A drone motor needs its shaft, and a 2 mm hexagon key must pass right through it to reach a screw below. Take the top face of the upper bearing as zero.

Both bearings have 4 mm bores and 5.6 mm inner rings, and must slide on by hand. The upper one lies from 0 to −4 mm, the lower one from −8.1 to −12.1 mm, followed by a 0.2 mm shim and a 0.6 mm retaining clip for a 3.2 mm groove. The screw's head begins at −14.5 mm. The rotor bell has a 5.5 mm bore from 2.2 to 6.4 mm and is pressed on. A propeller with a 7 mm hub and a 5.1 mm bore stands on it, under an M5 nut 6.3 mm high. Torque is 0.12 N m and lift 12 N; a tumble puts 100 N sideways at 6.4 mm. Used in the wet. Make 1,200 a year.

The key measures 2.31 mm over its corners, so the bore is 2.5 mm, and every section has to live with that. I take 420 stainless, turned, drilled from both ends, hardened and tempered tough. The journal is ground together with the bell's seat, so the rotor runs true.

The journal is 3.99 mm and slides through the bearings, so fitting puts no force on their balls. A 5.4 mm shoulder rests on the upper inner ring. In a tumble, 100 N × 8.4 mm bends the hollow journal at the upper bearing to about 160 MPa, which hardened steel bears easily.

The clip's groove leaves only 0.35 mm of wall, but it carries just the lift: 12 N on 3.1 mm² is 4 MPa.

A 7 mm collar sets the bell's height, and the 5.53 mm seat gives 0.03 mm of press. The M5 end stands 14.1 mm above the bell, enough for hub and nut with 0.8 mm over.

The model, in FreeCAD:

```python
"""Shaft. Heights count from 11.3 mm below the top face of the upper bearing, which is at BOSS_TOP; the propeller's end is up."""

import FreeCAD as App
import Part
from FreeCAD import Vector

PILOT_H = 0.8
BEARING_BORE = 4
STATOR_H = 6
STATOR_Z = 5.3
BOSS_TOP = STATOR_Z + STATOR_H
BELL_CEILING = 13.5
JOURNAL_D = BEARING_BORE - 0.01  # it slides through the bearings, so that no force of fitting passes their balls
SHAFT_END, SHAFT_TOP, SHAFT_STEP_D, COLLAR_D, COLLAR_Z, PRESS_D, PRESS_TOP = -2.6, 31.8, 5.4, 7, 12, 5.53, 17.3
THREAD_D = 5
HOLLOW_D = 2.5
SHIM_T = 0.2
CLIP_T = 0.6
GROOVE_D = 3.2
GROOVE_W = 0.7
CLIP_TOP = -PILOT_H - SHIM_T
LEAD_IN = 0.3


def turned(points):
    """A round piece about the Z axis, from the (radius, height) points of its half section."""
    corners = [Vector(r, 0, z) for r, z in points]
    section = Part.Face(Part.makePolygon(corners + corners[:1]))
    return section.revolve(Vector(0, 0, 0), Vector(0, 0, 1), 360)


c = LEAD_IN
shaft = turned([(HOLLOW_D / 2, SHAFT_END), (JOURNAL_D / 2 - c, SHAFT_END), (JOURNAL_D / 2, SHAFT_END + c), (JOURNAL_D / 2, CLIP_TOP - CLIP_T), (GROOVE_D / 2, CLIP_TOP - CLIP_T),
                (GROOVE_D / 2, CLIP_TOP - CLIP_T + GROOVE_W), (JOURNAL_D / 2, CLIP_TOP - CLIP_T + GROOVE_W), (JOURNAL_D / 2, BOSS_TOP), (SHAFT_STEP_D / 2, BOSS_TOP),
                (SHAFT_STEP_D / 2, COLLAR_Z), (COLLAR_D / 2, COLLAR_Z), (COLLAR_D / 2, BELL_CEILING), (PRESS_D / 2, BELL_CEILING), (PRESS_D / 2, PRESS_TOP - 0.7),
                (THREAD_D / 2, PRESS_TOP), (THREAD_D / 2, SHAFT_TOP - 0.5), (THREAD_D / 2 - 0.5, SHAFT_TOP), (HOLLOW_D / 2, SHAFT_TOP)])

result = shaft
Part.show(result)
```
